A removable cover closes an opening in the thin deck of an aircraft's fuselage. Something must carry the cover in that opening and take its screws, because nobody can hold a nut inside.

Positions are in millimetres; stations run aft.

- Deck opening: x ±122.8, stations 2018.2 to 2204.8. The deck is 0.61 thick and flat out to x ±135.
- A bulkhead stands at station 2212.
- Cover: 0.91 thick, on a foam gasket that is 0.7 thick when squeezed and 19 wide.
- Six M4 screws: x −111, 0 and 111, at stations 2029 and 2194.
- Hands must reach a fuel pump through it, so keep the middle open.
- Suction on the cover is about 25 N in all. It is opened often, outdoors.
- One per aircraft, 12 aircraft a year.

Twenty-five newtons over six screws is little, so stiffness between the screws and a good thread decide the part. It is a flat ring under the deck, laser-cut from 1.21 mm 6061-T6.

A thread tapped in that thickness would have under two turns. The six holes are therefore drilled to 5.4 mm for self-clinching M4 nuts, which stay put each time the cover comes off.

The ring measures 268 × 204 mm outside. It is glued to the underside of the deck, which it laps by 11 mm at the front and sides. At the rear the bulkhead leaves only 6 mm of lap and 1 mm of clearance. Its 206 × 147 mm window leaves a lip about 20 mm wide inside the deck opening, enough for the whole gasket. The window's corners have a 12 mm radius, kind to hands.

The part in FreeCAD (millimetres):

```python
"""Rear ledge."""

import FreeCAD as App
import Part
from FreeCAD import Vector

SLIM = 1.21
CLINCH_HOLE = 5.4  # for an M4 self-clinching nut
FIREWALL = 2212  # station of the bulkhead's face behind this ledge
COVER_HALF = 122
LEDGE_HALF = 134
LEDGE_LAP = 19
REAR_COVER = (2019, 2204, [(k * 111, s) for s in (2029, 2194) for k in (-1, 0, 1)])
REAR_LEDGE = (2007, FIREWALL - 1)


def window(x0, x1, y0, y1, r, height):
    """A block with rounded upright edges, centred on z = 0."""
    block = Part.makeBox(x1 - x0, y1 - y0, height, Vector(x0, y0, -height / 2))
    upright = [e for e in block.Edges if e.BoundBox.ZLength > height / 2]
    return block.makeFillet(r, upright)


def holes(d, centres, length=40):
    """Round holes along Z, each as long to either side of its centre."""
    return [Part.makeCylinder(d / 2, length, Vector(x, y, -length / 2)) for x, y in centres]


def make_rear_ledge():
    first, last = REAR_LEDGE
    a, b, centres = REAR_COVER
    plate = window(-LEDGE_HALF, LEDGE_HALF, first, last, 8, SLIM)
    opening = window(LEDGE_LAP - COVER_HALF, COVER_HALF - LEDGE_LAP, a + LEDGE_LAP, b - LEDGE_LAP, 12, 40)
    return plate.cut([opening] + holes(CLINCH_HOLE, centres))


result = make_rear_ledge()
Part.show(result)
```
